- Carries a soft suction cup on the end of a hollow rod. The cup is changed by hand; this piece stays on.
- Datum: the rod's end face, a hexagon 12 mm across flats. It has a 10 mm seal bore 1.5 mm deep, then G1/8 with full thread to 8 mm. An 8 × 1 O-ring is to seal there.
- The cup's neck is 10.8 mm outside with a 5.3 mm bore, 6 mm long; beyond that it widens to 7.5 mm. The neck's end needs a flat face to rest on.
- Vacuum of 60 kPa passes through, by at least 3 mm.
- Loads through the cup: 14 N pull, and 8.2 N sideways at the lip, 24.5 mm from the neck's end.
- The cup's seat lies no more than 10 mm from the datum.
- 1,500 a year.

The cup has to come off by hand but not in use, so its neck is stretched over a barb. The post is 6 mm in diameter and 6 mm long, which stretches the 5.3 mm bore by 13%. The barb behind it is 7.5 mm and fills the wider part of the neck, with a 5 mm tip to start the cup. Its hold at 14 N is to be tested.

At the post's root, 8.2 × 24.5 / 18.7 mm³ = 11 MPa, so a 3.5 mm airway leaves wall enough in aluminium.

The G1/8 stud is 7 mm long, short of the port's 8 mm. Its 8.4 mm neck squeezes the O-ring by 20% in the 10 mm bore, while a 12 mm collar seats on the rod. A hexagon of 14 mm across flats takes the spanner and gives the neck its flat face, 7 mm from the datum.

It is turned from hexagon bar, stud first.

CAD program (build123d, mm):

```python
"""Cup fitting."""

import math
from build123d import *

G18 = 9.73
GLAND_L = 1.5
HEX_CORNER_R = 0.5
AIR_D = 3.5
FITTING_AF, FITTING_FACE_D, FITTING_HEX_H, COLLAR_D, COLLAR_H = 14, 14.4, 4.5, 12, 2.5
FITTING_H = COLLAR_H + FITTING_HEX_H
FITTING_THREAD_L, THREAD_CHAMFER, NECK_D = 7, 0.7, 8.4
POST_D, POST_L, BARB_D, BARB_LAND, BARB_TIP_D, BARB_L = 6, 6, 7.5, 0.5, 5, 3
ON_Z = (Align.CENTER, Align.CENTER, Align.MIN)


def half_section(corners):
    """The section of a round piece, from corners (radius, z) or (radius, z, fillet)."""
    with BuildSketch(Plane.XZ) as section:
        Polygon(*[corner[:2] for corner in corners], align=None)
        for r, z, radius in (corner for corner in corners if len(corner) == 3):
            fillet(section.vertices().sort_by_distance((r, z, 0))[0], radius)
    return section.sketch


def hexagon(af, z0, z1, face_d):
    """A length of hexagon bar whose corners are chamfered at 30 degrees, down to face_d."""
    drop = (af - face_d / 2) * math.tan(math.radians(30))
    with BuildPart() as bar:
        with BuildSketch(Plane.XY.offset(z0)) as section:
            RegularPolygon(af / 2, 6, major_radius=False)
            fillet(section.vertices(), HEX_CORNER_R)
        extrude(amount=z1 - z0)
        for z, inward in ((z0, drop), (z1, -drop)):
            revolve(half_section([(face_d / 2, z), (af, z), (af, z + inward)]), Axis.Z, mode=Mode.SUBTRACT)
    return bar.part


barb = FITTING_H + POST_L
with BuildPart() as fitting:
    add(hexagon(FITTING_AF, COLLAR_H, FITTING_H, FITTING_FACE_D))
    Cylinder(COLLAR_D / 2, COLLAR_H, align=ON_Z)
    # G1/8 stud, whose neck carries the O-ring
    revolve(half_section([(0, -FITTING_THREAD_L), (G18 / 2 - THREAD_CHAMFER, -FITTING_THREAD_L), (G18 / 2, THREAD_CHAMFER - FITTING_THREAD_L),
                          (G18 / 2, -GLAND_L), (NECK_D / 2, -GLAND_L), (NECK_D / 2, 0), (0, 0)]), Axis.Z)
    # Barb for the cup
    revolve(half_section([(0, FITTING_H), (POST_D / 2, FITTING_H), (POST_D / 2, barb), (BARB_D / 2, barb), (BARB_D / 2, barb + BARB_LAND),
                          (BARB_TIP_D / 2, barb + BARB_L), (0, barb + BARB_L)]), Axis.Z)
    Hole(AIR_D / 2)

result = fitting.part
```
